Each of a stator's twelve slots must be closed after winding, and the two coils in it kept apart. Distances are radii from the stator's axis, along the slot's middle. The slot opens inwards through a 3 mm mouth between two tooth lips, each square to its own tooth and so leaning 15 degrees. The teeth are 7.2 mm wide, and the slot's corners have 0.5 mm radii. With its 0.25 mm liner, the slot is free from 30.28 to 41.88 mm. The coils leave a 2.5 mm lane between them and start 0.55 mm above the lined lips. The core is 65 mm long, and its liner stands out 2.5 mm at each end. The closure goes in from the end, before the stator is varnished, and sees 200 V class windings at 130 °C. That makes 72,000 a year.

One constant section does both jobs: a T whose head shuts the mouth and whose stem stands between the coils. It is extruded in PPSU, which stays stiff at 130 °C, and sawn to 70 mm so that it ends level with the liner.

The head is 0.5 mm thick and fits the 0.55 mm under the coils. It is bent into a shallow V, 15 degrees a side, to lie flat on both lips. It is 7.2 mm wide at the lips and laps each by about 2.1 mm, so it can't fall through the 3 mm mouth towards the rotor and it lengthens the creepage path.

The stem is 0.6 mm thick in a 2.5 mm lane, so it slides in past uneven turns. It ends at 41.75 mm, just short of the liner, and parts the coils over almost the slot's full depth.

The part in OpenSCAD (millimetres):

```openscad
// Slot wedge. It is pushed in from the core's end, down the needle's lane, once the coils are wound.

$fn = 96;

TEETH = 12;
LAMINATION_T = 0.5;
LAMINATIONS = 130;
CORE_L = LAMINATIONS * LAMINATION_T;
TOOTH_W = 7.2;
TOOTH_IN = 29;  // the slot's room along a tooth, from the axis
TOOTH_OUT = 40.7;
SLOT_R = 0.5;
INSULATOR_T = 2.5;  // the creepage from the winding to the core's end
LINER_T = 0.25;
LINER_OVER = INSULATOR_T;  // beyond each end of the core
WEDGE_T = 0.5;  // its head laps the liner's lips, for 2.9 of creepage, and its stem parts the two coils
WEDGE_STEM = 0.6;
COIL_PLAY = 0.05;
COIL_OUT = TOOTH_OUT - LINER_T - COIL_PLAY;

HALF_PITCH = 180 / TEETH;

// A point beside a tooth (u along it, v across), seen from the middle of the slot, which lies on +X.
function on_flank(u, v) =
    let (c = cos(HALF_PITCH), s = sin(HALF_PITCH))
    [u * c + v * s, v * c - u * s];

// How far across from the tooth's middle a point at u lies, that stays that gap short of the slot's middle.
function short_of_middle(u, gap) = (u * sin(HALF_PITCH) - gap) / cos(HALF_PITCH);

// The corners on the slot's other side, on the way back.
function mirrored(side) = [for (i = [len(side) - 1 : -1 : 0]) [side[i][0], -side[i][1]]];

// A T: the head lies on the liner's lips and shuts the mouth, and the stem stands between the two coils.
module wedge_outline() {
    under = TOOTH_IN + LINER_T;
    over = under + WEDGE_T;
    edge = TOOTH_W / 2 + SLOT_R;
    side = [
        on_flank(under, edge),
        on_flank(over, edge),
        for (u = [over, COIL_OUT]) on_flank(u, short_of_middle(u, WEDGE_STEM / 2))
    ];
    polygon(concat([on_flank(under, short_of_middle(under, 0))], side, mirrored(side)));
}

linear_extrude(height = CORE_L + 2 * LINER_OVER)
    wedge_outline();
```
